The wiring of a robot arm runs up through the hollow motor shaft in its base. The shaft spins at up to 5,740 rpm, while the wires only follow the arm, ±170°. Design the tube that keeps them apart.

Heights are measured down from the underside of the plate that turns with the arm:
- The plate is aluminium, 8 mm thick, with a 19 mm hole, chamfered 0.4 mm at both ends. The tube hangs from it and turns with it; up to 3 mm may stand out above the plate.
- The motor shaft has a 21 mm bore and reaches from 1 to 119 mm.
- A fixed cap has a 20.2 mm bore from 120 to 124 mm, which can guide the tail. Below it is free.
- The wires need as wide a way as possible, and rub on the inside.
- It is fitted from below, before the motor is, with no room for screws.

Wires rub inside and the cap rubs outside, so I want a plastic that slides dry: acetal. It comes as tube, and only needs facing to length and a neck turned on one end.

The outside is 20 mm, which leaves 0.5 mm all round to the spinning shaft. The bore is 17 mm; the 1.5 mm wall is what I give up for stiffness over 124 mm. The tail runs right through the cap and 0.5 mm beyond, with 0.2 mm of play on diameter, so the tube can lean by only 0.1 mm there and stays 0.4 mm off the shaft.

The top holds without screws. A 19.08 mm neck presses lightly into the 19 mm hole, up to the shoulder of the full tube. The neck is 8.2 mm long for an 8 mm plate, so a 19.7 mm barb springs out just behind it. The hole's chamfers open to 19.8 mm: the barb catches on the slope of the upper one, still 0.35 mm larger all round than the hole, and the shoulder bears on a rim only 0.1 mm wide. Both carry little but the tube's own 16 g and the drag of the wires. A taper on the barb starts it into the hole.

CAD program (CadQuery, mm):

```python
"""J1 cable sleeve. z points up, and the underside of the plate lies at z = 41."""

import cadquery as cq

LEAD_IN = 0.4  # chamfer on bores, spigots and shaft ends

# HOLLOW1
length = 37
seal = (25, 32, 4)
stator = (46, 76, 27)
brake = (71, 19)
sleeve = (17, 20)
sleeve_neck = (19, 8.2)

HOUSING_FLANGE = 5
BELL = 7
ENCODER = 11
HUB = 5
TAIL_CAP_LAND = 4

bell_face = -(HOUSING_FLANGE + stator[2] + 4)
brake_face = bell_face - BELL
encoder_face = brake_face - brake[1]
encoder_back = encoder_face - ENCODER
tail = encoder_back - HUB
cap_end = tail - 1 - TAIL_CAP_LAND

# Its neck is pressed through the driven wall until the barb springs out behind it; its tail turns in the tail cap.
(neck, grip), wall = sleeve_neck, length + seal[2]
barb, root = neck + 0.7, wall + grip
start, end = cap_end - 0.5, root + 1.5
bore_r, outer_r = sleeve[0] / 2, sleeve[1] / 2
neck_r = (neck + 0.08) / 2

# The (r, z) corners of the half section, with a lead-in on each square outer corner.
half_section = [
    (outer_r - LEAD_IN, start),
    (outer_r, start + LEAD_IN),
    (outer_r, wall),
    (neck_r, wall),
    (neck_r, root),
    (barb / 2, root),
    (barb / 2, root + 0.4),
    ((neck - 0.3) / 2, end),
    (bore_r + LEAD_IN / 2, end),
    (bore_r, end - LEAD_IN / 2),
    (bore_r, start + LEAD_IN),
    (bore_r + LEAD_IN, start),
]

result = cq.Workplane("XZ").polyline(half_section).close().revolve(360, (0, 0, 0), (0, 1, 0))
```
